A floor scrubber has a rubber side squeegee on each side of its brush deck. Each hangs on a steel plate that must slide up and down on two upright posts. This part guides the plate on one post.
- Post: 15.9 mm diameter; the two posts stand 200 mm apart. Their length will follow this part.
- Plate: 4.76 mm mild steel, with a hole cut to suit.
- Bush: acetal, 19 mm outside, 22 long, with a flange 24 across and 1.5 thick that rests on top of this part. It has 0.45 mm of play on the post.
- Travel: 16 mm, under the squeegee's own weight. It must not jam.
- Load: a snagged squeegee can be pushed with 1.1 kN, shared by two posts.
- Water and detergent splash it.
- Needed: 1,600 a year.

The plate alone would guide the post over only 4.76 mm, and 0.45 mm of play would let it tilt by nearly 5°. A longer seat cures that, so the part is a plain ring 22.5 mm high. It holds the bush over 21.5 of its 22 mm, and the tilt falls to about 1°.

It is sawn from 25.4 mm bar and drilled a little undersize. The weld's heat draws the bore in, so it is reamed to 19 mm for the bush's press fit only once the ring is on its plate. The wall of 3.2 mm is two thirds of the plate's thickness, enough to weld the two together. Mild steel matches the plate, and both are coated after welding and reaming, with the bore plugged: 0.08 mm of paint on its wall would make it 0.16 mm too tight for the bush. That leaves the bore bare, so it is smeared with waterproof grease against rust before the bush is pressed in.

Half of the snag load, 550 N, on 15.9 × 22 mm of bush makes 1.6 MPa if it is spread evenly. A push low on the squeegee loads the bush's edges more, and that has to be tested. The upper end is square, since the bush's flange sits on it. But a sharp mouth to the bore would shave the acetal as the bush is pressed in. So it has a chamfer of 0.5 mm at 45°, cut right after the reaming, which still leaves the flange a seat 2 mm wide.

CAD program (FreeCAD, mm):

```python
"""Guide sleeve."""

import FreeCAD as App
import Part
from FreeCAD import Vector

GUIDE_HIGH = 22.5
GUIDE_SLEEVE_D = 25.4
GUIDE_BUSH_D = 19
GUIDE_LEAD_IN = 0.5  # chamfer at the bore's upper mouth, where the bush is pressed in
outer = GUIDE_SLEEVE_D
inner = GUIDE_BUSH_D
low = 0
high = GUIDE_HIGH

ring = Part.makeCylinder(outer / 2, high - low, Vector(0, 0, low))
ring = ring.cut(Part.makeCylinder(inner / 2, high - low, Vector(0, 0, low)))

mouth = [
    e for e in ring.Edges
    if isinstance(e.Curve, Part.Circle)
    and abs(e.Curve.Radius - inner / 2) < 1e-6
    and abs(e.Curve.Center.z - high) < 1e-6
]
ring = ring.makeChamfer(GUIDE_LEAD_IN, mouth)

result = ring
Part.show(result)
```
